A robot's turret turns on the waist and carries the lower arm; 500 a year, washed down, IP65. Datum: shoulder axis and middle plane. The waist reducer's output face lies 185 mm below, centred 15 mm behind: spigot 122 mm, eight M8 on 96 mm. A fixed 30 mm tube rises through it, sealed by a 30 × 42 × 7 lip seal. The arm's barrel, 140 mm wide and 105 mm in radius, swings 135° forward and 105° back onto two M6 polyurethane buffers. On each side a flanged unit seats 89 mm from the middle: spigot 130 mm, flange 159 mm, twelve M6 on 145 mm. Caps close both sides at 118 mm, with six M4 on 180 mm. Underneath, a stop block with a 14 mm wide root and two M6 sits 101 mm from the waist axis. One flank takes an M20 conduit gland. Between the cheeks, a sheet cover bedded in sealant takes four M4. The waist reducer's grease leaves upward by a 6 mm hole 48 mm from its axis, at 45° to the rear on the gland's side. An axial lip seal on the base, 232 mm across, runs on the turret's underside, 188 mm below the shoulder axis. Peaks: 900 N m at the shoulder, 660 at the waist.

Two hollow cheeks over a hollow skirt want cores, so this is a sand casting in A356, with walls of about 7 mm and 2 mm of stock on machined faces, but 6 mm on the underside.

The cheeks stand 144 mm apart, 2 mm clear of the barrel on each side. Each is 17 mm thick at its bolt ring, enough for M6 threads in aluminium. Both bores are finished in one clamping, because the arm turns in the two together.

The floor is 14 mm thick under the M8 heads. At 900 N m the worst of the eight screws sees 4 × 900 / (8 × 0.096) = 4.7 kN. A 124 mm opening in the roof lets a key reach them from above, between the cheeks. The sheet cover then shuts it against the wash.

The roof's ridge lies 17 mm under the barrel and falls 27° to the front and 8.5° to the rear, which sheds water. The front buffer stands on a cast pad, tipped square to the arm that meets it. The stop block's root sits in a pocket, so the casting takes the blow and the screws only keep the block from tipping.

The model, in CadQuery:

```python
"""Turret."""

import math
import cadquery as cq


def polar(r, angle):
    return r * math.cos(math.radians(angle)), r * math.sin(math.radians(angle))


def ring(d, count, start=0.0):
    return [polar(d / 2, start + 360 * k / count) for k in range(count)]


def up(z, x=0.0):
    return cq.Plane(origin=(x, 0, z), xDir=(1, 0, 0), normal=(0, 0, 1))


def down(z, x=0.0):
    return cq.Plane(origin=(x, 0, z), xDir=(1, 0, 0), normal=(0, 0, -1))


def side(way, y, z=0.0, x=0.0):
    """The plane y from the middle that looks out on the near (-1) or the far (1) side."""
    return cq.Plane(origin=(x, way * y, z), xDir=(1, 0, 0), normal=(0, way, 0))


def radial(r, angle, z, x=0.0):
    """The plane that looks away from an upright axis at x."""
    out = polar(1, angle)
    return cq.Plane(origin=(x + r * out[0], r * out[1], z), xDir=(*polar(1, angle + 90), 0), normal=(*out, 0))


def leaning(x, z, angle):
    """The plane that looks upward, tipped by angle toward +x."""
    return cq.Plane(origin=(x, 0, z), xDir=(0, 1, 0), normal=(polar(1, angle)[1], 0, polar(1, angle)[0]))


def seen(way, points):
    """Points given as (x, z), on the plane of that side."""
    return [(x, -way * z) for x, z in points]


NEAR, FAR = -1, 1
CENTRE = [(0, 0)]
PITCH = {3: 0.5, 4: 0.7, 5: 0.8, 6: 1.0, 8: 1.25, 12: 1.75, 16: 2.0, 20: 1.5}  # M20 x 1.5 is the conduit thread of EN 60423
CLEAR = {3: 3.4, 4: 4.5, 5: 5.5, 6: 6.6, 8: 9.0, 16: 18.0}
LEAD_IN = 0.5
STOCK = 2
DRAFT = 1.2
WALL = 6
MARK_D = 3  # a pair of drilled marks across a joint lines up at its zero, and takes a two-pin gauge
BUFFER_PAD_D, BUFFER_PAD_DRAFT = 22, 3  # a cast pad sets the front buffer square to the arm that meets it
GLAND_D = 20
GLAND_SPOT = 34
SHOULDER_Z = 430
SHOULDER_X = 15
WAIST_OUTPUT_D, WAIST_OUTPUT_CIRCLE, WAIST_OUTPUT_SCREWS = 122, 96, 8
SHOULDER_SPIGOT_D, SHOULDER_FLANGE_D, SHOULDER_SEAT = 130, 159, 22
SHOULDER_CIRCLE, SHOULDER_SCREW, SHOULDER_SCREWS = 145, 6, 12
PILOT = 3
WAIST_FACE = 245
OUTLET_ANGLE = 45
OUTLET_R = 48
OUTLET_MOUTH = 124
OUTLET_Z = 252
GREASE_WAY = 6
WAIST_TUBE_D = 30
WAIST_SEAL = (30, 42, 7)
STOP_R = 101
BLOCK_ROOT = (15, 9)
ROOT_W = 14
POCKET_DEPTH = BLOCK_ROOT[1] + 0.2
BLOCK_SCREW_ANGLE = 5
TURRET_BOTTOM, DECK = WAIST_FACE - PILOT - SHOULDER_Z, 14
CHEEK_GAP, CHEEK_RIM, DECK_OPENING = 72, 118, 124
CHEEK_LINE = [(108, 0), (107, 50), (105, 90), (99, CHEEK_RIM), (98, CHEEK_RIM + STOCK)]
SKIRT = [(-194, -112, 142, 127, 2), (-170, -107, 137, 122, 2), (-135, -97, 127, 114, 2.2), (-95, -91, 114, 109, 2.7), (-50, -92, 100, 106, 3.1), (0, -88, 88, 100, 3.2)]
RIDGE, ROOF_SLOPES, SKIRT_BLEND = (16, -121), (27, 8.5), 14  # the roof between the cheeks falls to the front and to the rear
DECK_COVER_SCREWS = [(60, -55), (60, 55)]
CAP_SCREWS = [polar(90, a) for a in (6, 64, 116, 174, 232, 308)]
COVER_BOSS = 12.6
SHOULDER_BUFFERS = 120, 92  # down the front and the rear roof
ROOF_PAD_RISE, ROOF_PAD_TILT = 1.6, 9  # under the front one
LIP_BREAK, LIP_SLOPE = 132, 55  # below it the roof falls away, so that the buffer stops the arm and the lip stays clear
ARM_HUB = 70


def outline(z, a0, a1, half, n, slope):
    """The skirt's section at z, from a0 to a1 and half to each side of the parting. n: 2 an ellipse, 6 nearly square."""
    middle, reach, edges = (a0 + a1) / 2, (a1 - a0) / 2, []
    lean = min(slope * half, 0.6 * reach)
    turns = [k * math.pi / 400 for k in range(401)]
    rise = [abs(math.sin(t)) ** (2 / n) if 0 < k < 400 else 0 for k, t in enumerate(turns)]
    for high in (half, -half):
        fine = [cq.Vector(middle + (reach - lean * r) * math.copysign(abs(math.cos(t)) ** (2 / n), math.cos(t)), high * r, z) for t, r in zip(turns, rise)]
        run = [0]
        for a, b in zip(fine, fine[1:]):
            run.append(run[-1] + (b - a).Length)
        points = [fine[0]]
        for k in range(1, 12):
            s = run[-1] * k / 12
            i = max(j for j, length in enumerate(run) if length <= s)
            points.append(fine[i] + (fine[i + 1] - fine[i]) * ((s - run[i]) / (run[i + 1] - run[i])))
        points.append(fine[-1])
        ways = [cq.Vector(-lean, way * high, 0).normalized() * (run[-1] / 12) for way in (1, -1)]
        edges.append(cq.Edge.makeSpline(points, tangents=ways, parameters=list(range(13)), scale=False))
    return cq.Wire.assembleEdges(edges)


def even(rows):
    """Rows at even steps, on curves that pass through the given ones and never overshoot them."""
    steps = [math.hypot(b[0] - a[0], max(abs(v - u) for u, v in zip(a[1:4], b[1:4]))) for a, b in zip(rows, rows[1:])]
    rates = [[(v - u) / h for u, v in zip(a, b)] for a, b, h in zip(rows, rows[1:], steps)]
    slopes = [rates[0], *([2 * p * q / (p + q) if p * q > 0 else 0 for p, q in zip(a, b)] for a, b in zip(rates, rates[1:])), rates[-1]]
    out, count = [], min(max(round(sum(steps) / 14), 14), 48)
    for i in range(count):
        s, k = i * sum(steps) / (count - 1), 0
        while k < len(steps) - 1 and s > steps[k]:
            s, k = s - steps[k], k + 1
        t, h = s / steps[k], steps[k]
        out.append([(1 + 2 * t) * (1 - t) ** 2 * a + t * (1 - t) ** 2 * h * p + t * t * (3 - 2 * t) * b + t * t * (t - 1) * h * q for a, b, p, q in zip(rows[k], rows[k + 1], slopes[k], slopes[k + 1])])
    return out


def body(rows, wall=0.0):
    """A smooth solid through the rows; with wall, the room inside it."""
    def slope(k, i):
        a, b = rows[max(k - 1, 0)], rows[min(k + 1, len(rows) - 1)]
        return math.hypot(1, (b[i] - a[i]) / (b[0] - a[0]))

    laid = even([(r[0], r[1] + wall * slope(k, 1), r[2] - wall * slope(k, 2), r[3] - wall * slope(k, 3), r[4]) for k, r in enumerate(rows)])
    near = [(laid[max(k - 1, 0)], laid[min(k + 1, len(laid) - 1)]) for k in range(len(laid))]
    steep = [min(math.hypot(1, max(abs(b[1] - a[1]), abs(b[2] - a[2])) / (b[0] - a[0])), 4) for a, b in near]
    return cq.Solid.makeLoft([outline(*r, math.tan(math.radians(DRAFT)) * s) for r, s in zip(laid, steep)])


def turned(profile, plane):
    """A round solid about the plane's normal, from (diameter, height) points."""
    half = cq.Plane(origin=plane.origin, xDir=plane.xDir, normal=plane.yDir * -1)
    return cq.Workplane(half).polyline([(d / 2, z) for d, z in profile]).close().revolve(360, (0, 0, 0), (0, 1, 0))


def crowned(line):
    """A barrel about y whose outline runs through (radius, y) from its middle out to each side."""
    r, y = line[-1]
    return (
        cq.Workplane("XY")
        .moveTo(*line[0])
        .spline(line[1:], includeCurrent=True)
        .lineTo(0, y)
        .lineTo(0, -y)
        .lineTo(r, -y)
        .moveTo(*line[0])
        .spline([(a, -b) for a, b in line[1:]], includeCurrent=True)
        .wire()
        .revolve(360, (0, 0, 0), (0, 1, 0))
    )


def disc(d, z0, z1, plane, points=CENTRE):
    return cq.Workplane(plane).workplane(offset=z0).pushPoints(points).circle(d / 2).extrude(z1 - z0)


def across(points, half):
    """An outline of (x, z), drawn out to half on each side of the parting."""
    return cq.Workplane("XZ").polyline(points).close().extrude(half, both=True)


def seat(plane, d, rise, fit=False):
    """A round machined seat: its floor lies on the plane, and it is cut over rise. fit: H7, with a lead-in at its mouth."""
    mouth = [(d, rise - LEAD_IN), (d + 2 * LEAD_IN, rise)] if fit else [(d, rise)]
    return turned([(0, 0), (d, 0), *mouth, (0, rise)], plane)


def holes(plane, points, d, depth, blind_tap=False):
    """Holes from the plane down; a blind tapped one has its core drilled deeper."""
    drill = disc(d, -depth, 0, plane, points)
    if blind_tap:
        drill = drill.union(disc(d - PITCH[d], -depth - 3 * PITCH[d], -depth, plane, points))
    return drill


WAIST_MARK_ANGLE = 110
DECK_TOP = TURRET_BOTTOM + PILOT + DECK
ROOFS = [cq.Plane(origin=(RIDGE[0], 0, RIDGE[1]), xDir=(way * polar(1, a)[0], 0, -polar(1, a)[1]), normal=(way * polar(1, a)[1], 0, polar(1, a)[0])) for way, a in zip((-1, 1), ROOF_SLOPES)]


def on_roof(k, along, above=0.0):
    point = ROOFS[k].toWorldCoords((along, 0, above))
    return point.x, point.z


LIP_RUN, LIP_DROP = polar(60, LIP_SLOPE - ROOF_SLOPES[0])
TURRET_GAP = [on_roof(0, LIP_BREAK + LIP_RUN, -LIP_DROP), on_roof(0, LIP_BREAK), on_roof(0, 1), on_roof(1, 1), on_roof(1, 160), (170, 130), (-150, 130)]
TURRET_GLAND, GLAND_BOSS = side(FAR, CHEEK_RIM, -142, 50), 20
GAUGE_ANGLE = 12
TURRET_GAUGE = cq.Plane(origin=(-polar(106, GAUGE_ANGLE)[0], -83, polar(106, GAUGE_ANGLE)[1]), xDir=(0, 1, 0), normal=(-polar(1, GAUGE_ANGLE)[0], 0, polar(1, GAUGE_ANGLE)[1]))
TURRET_OUTLET = radial(OUTLET_MOUTH, OUTLET_ANGLE, OUTLET_Z - SHOULDER_Z, SHOULDER_X)
TURRET_BUFFERS = [leaning(*on_roof(0, SHOULDER_BUFFERS[0], ROOF_PAD_RISE), -ROOF_SLOPES[0] - ROOF_PAD_TILT),
                  leaning(*on_roof(1, SHOULDER_BUFFERS[1]), ROOF_SLOPES[1])]
CHEEK_SEAT = ARM_HUB - PILOT + SHOULDER_SEAT


def block_root(width, height):
    """The pocket of the stop block's root: an arc about the waist axis, with round ends."""
    a, inner, outer = BLOCK_ROOT[0] / 2, STOP_R - width / 2, STOP_R + width / 2
    (x, y), (dx, dy) = polar(STOP_R, a), polar(width / 2, a + 90)
    return (
        cq.Workplane(up(TURRET_BOTTOM, SHOULDER_X))
        .moveTo(*polar(inner, -a))
        .threePointArc((inner, 0), polar(inner, a))
        .threePointArc((x + dx, y + dy), polar(outer, a))
        .threePointArc((outer, 0), polar(outer, -a))
        .threePointArc((x + dx, -y - dy), polar(inner, -a))
        .close()
        .extrude(height)
    )


def turret_skin():
    skin = crowned(CHEEK_LINE).union(body(SKIRT))

    def blended(edge):
        middle = edge.positionAt(0.5)
        return abs(middle.y) > CHEEK_GAP and SKIRT[1][0] < middle.z < SKIRT[-2][0]

    skin = skin.edges().filter(blended).fillet(SKIRT_BLEND)
    return skin.union(turned([(0, -GLAND_BOSS), (GLAND_SPOT, -GLAND_BOSS), (GLAND_SPOT - 3, STOCK), (0, STOCK)], TURRET_GLAND))


def buffer_pad(plane, height):
    """A buffer's pad, left standing in the gap."""
    root = BUFFER_PAD_D + 2 * height * math.tan(math.radians(BUFFER_PAD_DRAFT))
    return turned([(0, -height), (root, -height), (BUFFER_PAD_D, 0), (0, 0)], plane)


def turret_gap():
    return across(TURRET_GAP, CHEEK_GAP).cut(buffer_pad(TURRET_BUFFERS[0], WALL))


def turret_room():
    reach = CHEEK_SEAT + STOCK
    room = crowned([(r - WALL - 1, y) for r, y in CHEEK_LINE] + [(85, CHEEK_RIM + 14)])
    room = room.union(body(SKIRT, WALL + 1))
    room = room.cut(cq.Workplane(up(-220)).rect(400, 400).extrude(DECK_TOP + STOCK + 220))
    room = room.cut(across([(x, z - WALL - 2 if z < 0 else z) for x, z in TURRET_GAP], CHEEK_GAP + WALL + 1))
    room = room.cut(disc(SHOULDER_FLANGE_D + 1, -reach, reach, side(FAR, 0)))
    for way in (NEAR, FAR):
        room = room.cut(disc(COVER_BOSS + 1, CHEEK_RIM - 16, CHEEK_RIM + STOCK, side(way, 0), seen(way, CAP_SCREWS)))
    return (
        room.union(disc(SHOULDER_SPIGOT_D - 2 * STOCK, -reach - 1, reach + 1, side(FAR, 0)))
        .union(disc(DECK_OPENING, DECK_TOP + STOCK, -115, up(0, SHOULDER_X)))
        .union(disc(30, -200, DECK_TOP + STOCK + 1, up(0, SHOULDER_X)))
    )


seats = [
    # underside
    seat(down(TURRET_BOTTOM, SHOULDER_X), 262, 7),
    # output pilot
    seat(down(TURRET_BOTTOM + PILOT, SHOULDER_X), WAIST_OUTPUT_D, PILOT, fit=True),
    # tube bore
    seat(down(DECK_TOP + STOCK + 1, SHOULDER_X), WAIST_TUBE_D + 6, DECK + STOCK + 1),
    # seal seat
    seat(down(TURRET_BOTTOM + PILOT + WAIST_SEAL[2], SHOULDER_X), WAIST_SEAL[1], WAIST_SEAL[2], fit=True),
    # gland seat
    seat(TURRET_GLAND, GLAND_SPOT + 2, STOCK + 1),
]
drills = [
    # output screws
    holes(down(TURRET_BOTTOM + PILOT, SHOULDER_X), ring(WAIST_OUTPUT_CIRCLE, WAIST_OUTPUT_SCREWS, 22.5), CLEAR[8], DECK + STOCK),
    # screw seats
    holes(up(DECK_TOP + STOCK + 1, SHOULDER_X), ring(WAIST_OUTPUT_CIRCLE, WAIST_OUTPUT_SCREWS, 22.5), 22, STOCK + 1),
    # stop block screws
    holes(down(TURRET_BOTTOM + POCKET_DEPTH, SHOULDER_X), [polar(STOP_R, way * BLOCK_SCREW_ANGLE) for way in (1, -1)], 6, PILOT + DECK + STOCK - POCKET_DEPTH),
    # grease outlet
    holes(down(TURRET_BOTTOM + PILOT, SHOULDER_X), [polar(OUTLET_R, -OUTLET_ANGLE)], GREASE_WAY, OUTLET_Z - WAIST_FACE + GREASE_WAY / 2),
    # gauge plug
    holes(TURRET_GAUGE, CENTRE, 6, 9),
    # deck cover screws
    *[holes(roof, DECK_COVER_SCREWS, 4, WALL + 2.5) for roof in ROOFS],
    # buffers
    holes(TURRET_BUFFERS[0], CENTRE, 6, 7, blind_tap=True),
    holes(TURRET_BUFFERS[1], CENTRE, 6, WALL + 2.5),
    # outlet plug
    holes(TURRET_OUTLET, CENTRE, 8, 12, blind_tap=True),
    # grease way
    holes(TURRET_OUTLET, CENTRE, GREASE_WAY, OUTLET_MOUTH - OUTLET_R),
    # conduit gland
    holes(TURRET_GLAND, CENTRE, GLAND_D, GLAND_BOSS + STOCK),
    # zero mark
    holes(radial(124.6, WAIST_MARK_ANGLE, TURRET_BOTTOM + 6, SHOULDER_X), CENTRE, MARK_D, 2.5),
]
for way in (NEAR, FAR):
    seats += [
        # cap rim
        seat(side(way, CHEEK_RIM), 204, STOCK + 1),
        # flange seat
        seat(side(way, CHEEK_SEAT), SHOULDER_FLANGE_D + 2, STOCK + 1),
        # spigot bore
        seat(side(way, CHEEK_GAP - 1), SHOULDER_SPIGOT_D, CHEEK_SEAT - CHEEK_GAP + 1, fit=True),
    ]
    drills += [
        # bolt ring
        holes(side(way, CHEEK_SEAT), ring(SHOULDER_CIRCLE, SHOULDER_SCREWS, 15), SHOULDER_SCREW, CHEEK_SEAT - CHEEK_GAP),
        # cap screws
        holes(side(way, CHEEK_RIM), seen(way, CAP_SCREWS), 4, 9, blind_tap=True),
    ]

turret = turret_skin().cut(turret_gap()).cut(turret_room()).cut(block_root(ROOT_W, POCKET_DEPTH))
for tool in seats + drills:
    turret = turret.cut(tool)

result = turret
```
